- The rear cup of a robot joint. It holds the brake, steadies the tail of a hollow shaft and carries sensor and circuit board behind.
- Datum: the joint's seat, z = 0, rearward negative. Angles from the lead channel.
- In front: a motor plate 87.4 mm across with a 76 mm pilot, meeting this part at z = −34. Three M3 screws on 82 mm, from 90°, come from behind.
- Brake: 70 mm across, 13 mm long, rear face at z = −55.5, 2 N·m. Two M3 threads on 62 mm at 90° and 270°.
- Shaft bearing 17×23×4, rear face at z = −61.
- Sensor on the rear face: two M2 screws at 28.5 mm radius, ±36°.
- Board posts: three M2.5 on 62 mm, from 60°.
- Leads need a channel 10 mm wide along the whole side.
- 600 a year.

The brake's disc and the hollow shaft turn about one line, so their seats belong in one turned piece. I use 6061 bar, turned and then drilled, tapped and slotted.

The cup is 87.4 mm outside and 76 mm inside, which fits the motor plate's pilot. Its floor is 5.5 mm thick. In front, a recess 2 mm deep and 70.06 mm across centres the brake. At the back, a seat 4 mm deep holds the thin bearing with a light press, and a 20.5 mm hole between them clears the shaft and leaves a shoulder for the bearing.

The floor is thick enough for threads, so sensor and board posts screw straight into it. The brake is held by two screws through the floor. The three long screws run through the 5.7 mm wall for the cup's whole length, so the cup comes off from behind. One slot, 10 mm wide, opens the wall from end to end for the leads.

CAD program (build123d, mm):

```python
"""Brake housing 25."""

from functools import cache
from build123d import *

SEAM = 1
GLUE = 0.06
PRESS = 0.01
LEAD_IN = 0.5
PITCH = {2: 0.4, 2.5: 0.45, 3: 0.5, 4: 0.7, 5: 0.8, 6: 1, 8: 1.25, 12: 1.75}
CLEAR = {2: 2.4, 2.5: 2.9, 3: 3.4, 4: 4.5, 5: 5.5, 6: 6.6, 8: 9}
TIES, TIE_START, TIE = 3, 90, 3  # through brake housing and rear plate
POSTS, POST_START, POST, POST_HEIGHT = 3, 60, 2.5, 10  # under the driver board
BRAKE_BOLTS, BRAKE_START, BRAKE_BOLT = 2, 90, 3
READER_BOLT_ANGLE = 36
READER_BOLT = 2
HAT_FLANGE = 4
REGISTER = 2
LIP = 1.5
SEAL_WIDTH = 4
WAVE_FITTED = 1
WINDING = 4
MAGNET = 4
ENCODER_ROOM = 7
BRAKE_HUB = 7
LEAD_SLOT = 10
SLEEVE_BEARING_WIDTH, CUP_FLOOR = 4, 5.5


class Joint:
    """One size of joint. z runs toward the output from the seat in the housing."""

    def __init__(self, **sizes):
        self.__dict__.update(sizes)
        self.shaft_d, self.bearing_d, self.bearing_w = self.bearing
        self.sleeve_d, self.sleeve_bearing_d = self.sleeve_bearing
        self.end_d, self.flats, self.lip_d, self.seal_d = self.shaft_d - 1, self.shaft_d - 2, self.shaft_d + 5, self.shaft_d + 8
        self.body_d, self.tie_pcd, self.brake_d = self.stator_d + 12, self.stator_d + 6, self.stator_d - 6
        self.case_d, self.hub_d, self.brake_pcd = self.body_d - 0.6, self.rotor_d - 2 * MAGNET, self.stator_d - 14
        self.spigot_d, self.well_d, self.collar_d = self.outer_pcd - self.bolt - 6, self.outer_d + 1, self.sleeve_d + 4
        self.nose_d, self.nose_seal_d, self.nose_seal_w = self.nose_seal
        self.face_ring_d = self.cup_d + 1.5
        self.lead_r, self.reader_r = self.stator_d / 2 + 2.5, self.track_d / 2 + 4
        self.z_ring = self.plate + HAT_FLANGE
        self.z_out = self.plate + self.gear_length
        self.z_spline = self.z_out - self.spline_w
        self.z_heads = self.z_spline - 3
        self.z_face = self.z_out + self.flange_t
        self.z_lip = self.bearing_w + WAVE_FITTED
        self.z_boss = self.z_lip + LIP + SEAL_WIDTH
        self.z_nose_seal = self.z_out + 1 + self.nose_seal_w
        self.z_core = -1 - WINDING
        self.z_end = -self.stator_length - 5
        self.z_bearing = self.z_end + REGISTER - self.bearing_w
        self.z_plate = self.z_bearing - LIP
        self.z_tail = self.z_plate - ENCODER_ROOM - 1 - BRAKE_HUB
        self.z_brake = self.z_plate - ENCODER_ROOM - self.brake_length
        self.z_cup = self.z_brake - CUP_FLOOR
        self.z_board = self.z_cup - POST_HEIGHT
        self.sink = self.z_heads + self.bolt  # the seat lies so far inside the housing
        self.pocket = self.z_face - self.sink - SEAM  # and the flange so far inside the link
        self.seat_thread = self.bolt_length - self.z_heads + 1
        self.seat_ring = self.seat_thread + 5


LARGE = Joint(size=25, outer_d=110, outer_pcd=102, ring_d=90, inner_pcd=77, spline_d=85, cup_d=63, gear_length=34, spline_w=10,
              plate=5, flange_t=10, web=8, bolt=4, bolt_length=35, flange_bolt_length=25, tie_length=40,
              stator_d=76, rotor_d=46, stator_length=24, brake_length=13, track_d=49, board_d=70, post_pcd=62,
              bearing=(25, 37, 7), sleeve_bearing=(17, 23), shaft_bore=18, cable_bore=14, power_d=5, seam_d=(112, 117),
              bearing_name=6805, sleeve_bearing_name=6703, watts=400, motor_torque=1.5, brake_torque=2, ratio=121, rated=135, peak=200,
              rim_holes=12, ring_holes=16, flange_bolts=(4, 0), nose_seal=(22, 28, 4), spring_strip=0.55, spring_waves=4, preload=250, phase_amps=20,
              grams=dict(stator=430, magnets=70, brake=290, disc=14, hub=11, flexspline=115, spline=190, wave=170, outer=420, inner=440))
DOWN = (Align.CENTER, Align.CENTER, Align.MAX)
FLIP = Rot(180, 0, 0)


def circle_of(pcd, count, start=0.0, z=0.0):
    """Places on a bolt circle."""
    return [Rot(0, 0, start + 360 * k / count) * Pos(pcd / 2, 0, z) for k in range(count)]


def from_below(places):
    return [place * FLIP for place in places]


def profile(*corners):
    """The half section of a turned piece, from its corners (diameter, z) or (diameter, z, chamfer)."""
    spots, points = [Vector(c[0] / 2, 0, c[1]) for c in corners], []
    for k, (corner, spot) in enumerate(zip(corners, spots)):
        beside = (spots[k - 1], spots[(k + 1) % len(spots)])
        points += [spot + (other - spot).normalized() * corner[2] for other in beside] if len(corner) > 2 else [spot]
    return Face(Wire.make_polygon(points))


def drill(places, d, depth):
    """A hole down from each place."""
    with Locations(*places):
        Cylinder(d / 2, depth, align=DOWN, mode=Mode.SUBTRACT)


def tap(places, size, depth):
    """A blind thread down from each place, with the tap drill three pitches deeper."""
    drill(places, size, depth)
    drill(places, size - PITCH[size], depth + 3 * PITCH[size])


def lead_slot(j, start, end):
    """The slot in the joint's wall that its leads run in."""
    with BuildSketch(Plane.XY.offset(start)) as gap:
        with Locations((j.stator_d / 2 + 7, 0)):
            RectangleRounded(20, LEAD_SLOT, 3)
    extrude(gap.sketch, end - start, mode=Mode.SUBTRACT)


def reader_bolts(j, z):
    return [Rot(0, 0, side * READER_BOLT_ANGLE) * Pos(j.reader_r, 0, z) * FLIP for side in (-1, 1)]


@cache
def make_brake_housing(j):
    c, rim, seat, pilot = LEAD_IN, j.z_plate + LIP, j.z_cup + SLEEVE_BEARING_WIDTH, j.brake_d + GLUE
    with BuildPart() as cup:
        revolve(profile(
            (j.stator_d, rim, c), (j.case_d, rim, 0.3), (j.case_d, j.z_cup, 0.3), (j.sleeve_bearing_d - PRESS, j.z_cup, 0.3), (j.sleeve_bearing_d - PRESS, seat),
            (j.sleeve_d + 3.5, seat), (j.sleeve_d + 3.5, j.z_brake), (pilot, j.z_brake), (pilot, j.z_brake + REGISTER, c), (j.stator_d, j.z_brake + REGISTER)), Axis.Z)
        drill(circle_of(j.tie_pcd, TIES, TIE_START, rim), CLEAR[TIE], rim - j.z_cup)
        drill(circle_of(j.brake_pcd, BRAKE_BOLTS, BRAKE_START, j.z_brake), CLEAR[BRAKE_BOLT], CUP_FLOOR)
        drill(reader_bolts(j, j.z_cup), READER_BOLT, CUP_FLOOR)
        posts = from_below(circle_of(j.post_pcd, POSTS, POST_START, j.z_cup))
        if j.post_pcd < j.stator_d:
            drill(posts, POST, CUP_FLOOR)
        else:
            tap(posts, POST, CUP_FLOOR)
        lead_slot(j, j.z_cup, rim)
    return cup.part


result = make_brake_housing(LARGE)
```
